Three clips back up the solder that holds a cooling tube round the foot of a vacuum pump. If the solder lets go, the tube must stay in its seat. Radii are from the pump's axis, heights from the base's underside.
- The tube is 8 mm across and lies between radii 112 and 120 mm, its lowest line level with the underside.
- For each clip the base has an M4 thread, 9.5 mm deep, at radius 105 mm. The screw is M4x8, with a head 7 mm across and 4 mm high.
- Tube and water weigh about 90 g, or 0.9 N over the three clips.
- The floor is 12 mm below, and the pump's legs begin at radius 123 mm.
- Room air, with condensation on the cold tube.
- 1,200 a year.

The tube's lowest line is level with the base, so a flat plate touches both and needs no bend. The clip is laser-cut from 2 mm 304 stainless, which stands the condensation, and tumbled to take off the burrs.

It measures 22 x 14 mm, with a 4.5 mm hole 7 mm from one end. The long end reaches 15 mm past the screw to radius 120 mm. It covers the tube's full width and stays clear of the legs. The short end is a heel: when the tube pushes the tip down, the heel bears on the base and the screw holds the plate between them.

The screw keeps 6 mm of thread in the base. Plate and head together stand 6 mm proud, half of the height over the floor. With 0.3 N on each clip, strength does not set any of these sizes.

The model, in OpenSCAD:

```openscad
// Tube clip. The origin is on the screw's axis, at radius 105 mm, and +x points away from the pump's axis.
// The face at z = 0 lies against the base's underside, and +z points down to the floor.

$fn = 96;

CLIP_L = 22;
CLIP_W = 14;
CLIP_T = 2;
CLIP_CORNER = 2;
M4_CLEAR = 4.5;

module rounded_rectangle(l, w, r) {
    offset(r = r)
        square([l - 2 * r, w - 2 * r], center = true);
}

module clip() {
    linear_extrude(height = CLIP_T)
        difference() {
            translate([(CLIP_L - CLIP_W) / 2, 0])
                rounded_rectangle(CLIP_L, CLIP_W, CLIP_CORNER);
            circle(d = M4_CLEAR);
        }
}

clip();
```
